On each side of a quadcopter, two arm tubes meet at the body, and this is the lower half of the clamp that holds them. Take the crossing of their axes as origin, x forward, y outward, z up. The axes run outward at 42° to x, one forward and one back. The tubes are 55 mm across, begin 45 mm out, and have a 6 mm hole underneath at 94 mm to set their angle. The body wall passes at y = −16 mm and leans 5.5° inward going down; it holds M8 nuts at x = ±52 mm, 34 mm below the origin. The upper half is bolted to the wall 38 mm above it, and brings M6 screws at 70 and 122 mm along each axis, 39 mm to either side. Each arm lifts 520 N at 990 mm. Leads enter the tubes from a 36 mm hole in the wall. Make 10,000 a year.

Lift tips the clamp off the wall: 2 × 520 N × 0.678 m = 705 N m. Over 72 mm between upper and lower bolts that is 9.8 kN, or 4.9 kN of pull in each lower bolt. So the flange is 7 mm thick, and ribs on both sides of each bolt lead the pull into the saddles.

Two saddles, a leaning flange and ribs in one piece suit die-casting in A380. The saddles have 4 mm walls and are open at the crotch for the leads. Two webs, 4 mm thick at the saddles and 3.6 mm at their lower edges, cross the crotch and tie the saddles, which lift tries to spread.

The casting ends 1 mm below the axes, so the halves grip the tubes before they meet. Small heels outside the screws then touch the other half and stop the ears from bending. Cast pegs stand 2 mm into the tubes' holes. The eight M6 threads are tapped 9 mm deep after casting.

The part in FreeCAD (millimetres):

```python
"""Lower clamp."""

from math import cos, radians, sin, tan
import FreeCAD as App
import Part
from FreeCAD import Vector


def rise(run, angle):
    return run * tan(radians(angle))


def both_sides(xs, y):
    return [(x, side * y) for x in xs for side in (1, -1)]


DRAFT = 1.0
CORE_DRAFT = 2.0
HEEL_GAP, HEEL_DRAFT = 0.15, 10  # Saddles meet their tube first; then heels outside the screws meet and prop the ears
CLEARANCE = {3: 3.4, 4: 4.5, 5: 5.5, 6: 6.6, 8: 9.0}
SWEEP, DIHEDRAL = 42, 4
TUB_DRAFT = 1.5
BEAM_X = 52
FLANGE_BOLT_Z = 34
CLAMP_OFF, CLAMP_LONG, CLAMP_WALL, CLAMP_GAP = 16, 135, 4, 1
CLAMP_EARS, CLAMP_EAR_OUT, CLAMP_EAR_HIGH, CLAMP_EAR_WIDE = (70, 122), 39, 9, 24
CLAMP_HEEL, CLAMP_HEEL_OUT = (15, 3), 44.5
FLANGE_HALF, FLANGE_HIGH, FLANGE_THICK = 66, 43, 7
CLAMP_RIBS, CLAMP_LEAN = (40, 63.5), DIHEDRAL + TUB_DRAFT
CLAMP_TIE_YS, CLAMP_TIE_THICK, CLAMP_TIE_HIGH = (22, 32), 4.8, 33
SLEEVE_D = 55
SLEEVE_WALL = 2
SLEEVE_PEG = 94
VEE = [SWEEP, 180 - SWEEP]  # headings of the two arms

ORIGIN, X_AXIS, Z_AXIS = Vector(0, 0, 0), Vector(1, 0, 0), Vector(0, 0, 1)


def figure(points):
    return Part.Face(Part.makePolygon([*points, points[0]]))


def prism_x(points, start, end):
    """Extrudes an outline of (y, z) from x = start to x = end."""
    return figure([Vector(start, y, z) for y, z in points]).extrude(Vector(end - start, 0, 0))


def block(a, b, a_end, b_end, high):
    """A block on z = 0 with half sizes a, b at its foot and a_end, b_end at its top."""
    wedge = Part.makeWedge(-a, 0, -b, -b_end, -a_end, a, high, b, b_end, a_end)
    wedge.rotate(ORIGIN, X_AXIS, 90)
    return wedge


def tile(length, width, at, start, end, draft, corner=0):
    """A rectangular pad from z = start to z = end that narrows toward end."""
    high = abs(end - start)
    slope = rise(high, draft)
    a, b = length / 2, width / 2
    if corner:
        ca, cb = a - corner, b - corner
        pieces = [block(ca, b, ca, b - slope, high)]
        for i, (sx, sy) in enumerate([(1, 1), (-1, 1), (-1, -1), (1, -1)]):
            centre = Vector(sx * ca, sy * cb, 0)
            cone = Part.makeCone(corner, corner - slope, high, centre, Z_AXIS, 90)
            cone.rotate(centre, Z_AXIS, 90 * i)
            pieces.append(cone)
        pad = block(a, cb, a - slope, cb, high).multiFuse(pieces).removeSplitter()
    else:
        pad = block(a, b, a - slope, b - slope, high)
    if end < start:
        pad.rotate(ORIGIN, X_AXIS, 180)
    pad.translate(Vector(at[0], at[1], start))
    return pad


def on_leg(shape, leg):
    shape.rotate(ORIGIN, Z_AXIS, leg)
    return shape


def vee(d, length):
    """Two rounds that meet at the crotch, along the arms of one side; their ends lean for draft."""
    arm = Part.makeCylinder(d / 2, length + 61, Vector(-60, 0, 0), X_AXIS)
    lean = rise(d, CORE_DRAFT)
    outline = [(-70, -d), (length - lean, -d), (length, 0), (length - lean, d), (-70, d)]
    arm = arm.common(figure([Vector(x, -d, z) for x, z in outline]).extrude(Vector(0, 2 * d, 0)))
    arm = on_leg(arm, SWEEP)
    arm = arm.common(Part.makeBox(300, 600, 200, Vector(0, -300, -100)))
    return arm.fuse(arm.mirror(ORIGIN, X_AXIS)).removeSplitter()


def clamp_wall_y(z):
    return rise(z, CLAMP_LEAN) - CLAMP_OFF


def clamp_gusset(x):
    """A rib from the flange, beside a bolt, to the crown of a saddle."""
    reach, high = rise(abs(x), SWEEP), -(FLANGE_HIGH - 2)
    rib = prism_x([(-30, 0), (reach, 0), (reach - 1, -(SLEEVE_D / 2 + 2)), (-6, high), (-30, high)], x - 4, x + 4)
    return rib.common(tile(4.4, 200, (x, 0), 0, -FLANGE_HIGH, DRAFT))


gap, top = -CLAMP_GAP, -FLANGE_HIGH

# Flange
face = [(clamp_wall_y(z) + FLANGE_THICK / cos(radians(CLAMP_LEAN)), z) for z in (0, top)]
flange = prism_x([(-40, 0), *face, (-40, top)], -FLANGE_HALF - 1, FLANGE_HALF + 1)
flange = flange.common(tile(2 * FLANGE_HALF, 100, (0, 0), 0, top, DRAFT))

# Saddles, with a web and ribs to the flange
parts = [vee(SLEEVE_D + 2 * CLAMP_WALL, CLAMP_LONG)]
half = FLANGE_HALF - 2
reach = rise(half, SWEEP)
web = figure([Vector(-half, -30, 0), Vector(half, -30, 0), Vector(half, reach, 0), Vector(0, 0, 0), Vector(-half, reach, 0)])
parts.append(web.extrude(Vector(0, 0, -CLAMP_WALL)))
for way in (1, -1):
    for x in CLAMP_RIBS:
        parts.append(clamp_gusset(way * x))

# Ears
for leg in VEE:
    for spot in both_sides(CLAMP_EARS, CLAMP_EAR_OUT - 8):
        parts.append(on_leg(tile(CLAMP_EAR_WIDE, 31, spot, 0, gap - CLAMP_EAR_HIGH, CORE_DRAFT, 7), leg))

for y in CLAMP_TIE_YS:  # Webs across the crotch tie the saddles, which the lift pulls apart
    parts.append(tile(2 * CLAMP_RIBS[0], CLAMP_TIE_THICK, (0, y), 0, -CLAMP_TIE_HIGH, DRAFT))

# Gate land
tip = App.Rotation(Z_AXIS, SWEEP).multVec(Vector(CLAMP_EARS[1] + CLAMP_EAR_WIDE / 2 - 7, CLAMP_EAR_OUT, 0))
parts.append(Part.makeBox(8, 3, 6, Vector(tip.x - 4, tip.y + 7.8 - 3, gap - 6)))

clamp = flange.multiFuse(parts).removeSplitter()
clamp = clamp.cut(vee(SLEEVE_D, CLAMP_LONG + 10))

# Trim to the parting gap and the leaning wall
clamp = clamp.common(prism_x([(clamp_wall_y(gap), gap), (200, gap), (200, -60), (clamp_wall_y(-60), -60)], -200, 200))

details = []
for leg in VEE:
    for spot in both_sides(CLAMP_EARS, CLAMP_HEEL_OUT):
        details.append(on_leg(tile(*CLAMP_HEEL, spot, gap, -HEEL_GAP / 2, HEEL_DRAFT, 1.2), leg))
for leg in VEE:  # Pegs clock the sleeves
    high = SLEEVE_WALL + 1
    peg = Part.makeCone(5.9 / 2, 5.9 / 2 - rise(high, 3), high, Vector(SLEEVE_PEG, 0, -SLEEVE_D / 2 - 1))
    details.append(on_leg(peg, leg))
clamp = clamp.multiFuse(details).removeSplitter()

# Tapped holes for the clamp screws
bores = []
for leg in VEE:
    for x, y in both_sides(CLAMP_EARS, CLAMP_EAR_OUT):
        bores.append(on_leg(Part.makeCylinder(6 / 2, CLAMP_EAR_HIGH, Vector(x, y, gap - CLAMP_EAR_HIGH)), leg))

# Flange bolts, square to the leaning wall
lean = radians(CLAMP_LEAN)
for x in (BEAM_X, -BEAM_X):
    at = Vector(x, -CLAMP_OFF - FLANGE_BOLT_Z * sin(lean), -FLANGE_BOLT_Z * cos(lean))
    bores.append(Part.makeCylinder(CLEARANCE[8] / 2, FLANGE_THICK + 1, at, Vector(0, cos(lean), -sin(lean))))

result = clamp.cut(bores).removeSplitter()
Part.show(result)
```
